The pump head of our bartender machine needs a lid that comes off for access to the motor plugs. We build one.

It lies on a slope, falling 12° to the rear. Measure from the middle of the head's front top edge, back along the slope. The head is 311 mm wide and its back is at 131 mm. The front wall, 3 mm thick, has notches 3 mm deep in its top edge, 39.2 mm wide at 0 and ±96.5 mm, and 10 mm ones at both corners.

The two ends, 3 mm thick and flush with the head's sides, have tabs upward at 25 to 50 and 80 to 105 mm. Two posts, at ±100 to 103 mm, have tabs at 103.7 to 119.7 mm. Wooden cleats for 3 mm countersunk wood screws are centred at ±143.5, 58 mm and ±112, 104 mm.

A person may lean on the middle of the front edge with 100 N.

This lid must come off for access yet carry a leaning person. It is laser-cut from 3 mm birch plywood, and the four screw holes are then drilled and countersunk so that the heads lie flush.

Five tabs along the front drop into the wall's notches. The 100 N therefore goes straight down into the wall: on the 38.7 mm wide middle tab that is 100/(38.7 x 3) = 0.9 MPa.

A glued joint would want a close fit, but this one has to come apart. Its openings for the posts' tabs are 0.5 mm longer and wider than the tabs. Those for the ends' tabs are open at the lid's sides, 0.5 mm longer than the tabs and 0.25 mm deeper than their thickness. The front tabs have 0.5 mm of play in length too. The tabs place the lid roughly, and the countersunk screws then fix it.

CAD program (OpenSCAD, mm):

```openscad
// Head top. Seen from the front, x = 0 lies 21 mm left of the head's middle; y runs back along the slope from the head's front, and z = 0 is the underside.

$fn = 96;
eps = 0.01;

T = 3;
PLAY = 0.2;  // the front wall's notches are this much longer than the spans in TOP_TABS
LOOSE = 0.5;  // the whole play in length between tab and notch or opening, as the lid comes off
TAB = 25;
MID = 21;  // the centre line of bay, column and head
CLEAT = 18;
M3_CLEAR = 3.4;
COLUMN_W = 206;
COLUMN_FRONT = 227;
COLUMN_BACK = COLUMN_FRONT + 32;
COLUMN_LEFT = MID - COLUMN_W / 2;
COLUMN_RIGHT = MID + COLUMN_W / 2;
POST_TAB = 16;
WIRE_Y = (COLUMN_FRONT + COLUMN_BACK) / 2;
HEAD_W = 311;
HEAD_FRONT = 111.5;
HEAD_BACK = COLUMN_BACK + T;
HEAD_LEFT = MID - HEAD_W / 2;
HEAD_RIGHT = MID + HEAD_W / 2;
LEAN = 12;  // of the pump panel, and the fall of the top
PANEL_FOOT = [HEAD_FRONT, 221];
PANEL_H = 110;
TOP_TABS = [
    [HEAD_LEFT, HEAD_LEFT + 10],
    for (x = [-96.5, 0, 96.5]) [MID + x - 19.5, MID + x + 19.5],
    [HEAD_RIGHT - 10, HEAD_RIGHT]
];
TOP_END_TABS = [[25, 25 + TAB], [80, 80 + TAB]];
TOP_SCREWS = [
    for (s = [-1, 1], p = [[HEAD_W / 2 - T - CLEAT / 2, 58], [COLUMN_W / 2 + CLEAT / 2, 104]])
        [MID + s * p[0], p[1]]
];
TOP_SCREW_HEAD = 6;

function toward(point, angle, length) = point + length * [cos(angle), sin(angle)];

PANEL_SLOPE = 90 - LEAN;
HEAD_EAVE = toward(PANEL_FOOT, PANEL_SLOPE, PANEL_H - T);

// How far along the head's top its underside reaches y.
function along_top(y) = (y - HEAD_EAVE[0]) / cos(LEAN);

POST_TABS = [[along_top(WIRE_Y) - POST_TAB / 2, along_top(WIRE_Y) + POST_TAB / 2]];

module patch(x0, x1, y0, y1) {
    translate([x0, y0]) square([x1 - x0, y1 - y0]);
}

// Tabs one thickness wide, from each edge on; their spans run along x, or along y if upright.
module tabs(spans, edges, upright = false, longer = 0, wider = 0) {
    for (edge = edges, span = spans) {
        start = span[0] - longer / 2;
        end = span[1] + longer / 2;
        near = edge - wider / 2;
        far = edge + T + wider / 2;
        if (upright)
            patch(near, far, start, end);
        else
            patch(start, end, near, far);
    }
}

module countersunk_hole(r, head_r) {
    sink = head_r - r;
    translate([0, 0, -eps]) cylinder(r = r, h = T + 2 * eps);
    translate([0, 0, T - sink]) cylinder(r1 = r, r2 = head_r + eps, h = sink + eps);
}

drilled = true;

difference() {
    linear_extrude(T)
        difference() {
            union() {
                patch(HEAD_LEFT, HEAD_RIGHT, T, along_top(HEAD_BACK));
                tabs(TOP_TABS, [0], longer = PLAY - LOOSE);
            }
            tabs(TOP_END_TABS, [HEAD_LEFT, HEAD_RIGHT - T], upright = true, longer = LOOSE, wider = LOOSE);
            tabs(POST_TABS, [COLUMN_LEFT, COLUMN_RIGHT - T], upright = true, longer = LOOSE, wider = LOOSE);
        }
    if (drilled)
        for (screw = TOP_SCREWS)
            translate(screw) countersunk_hole(M3_CLEAR / 2, TOP_SCREW_HEAD / 2);
}
```
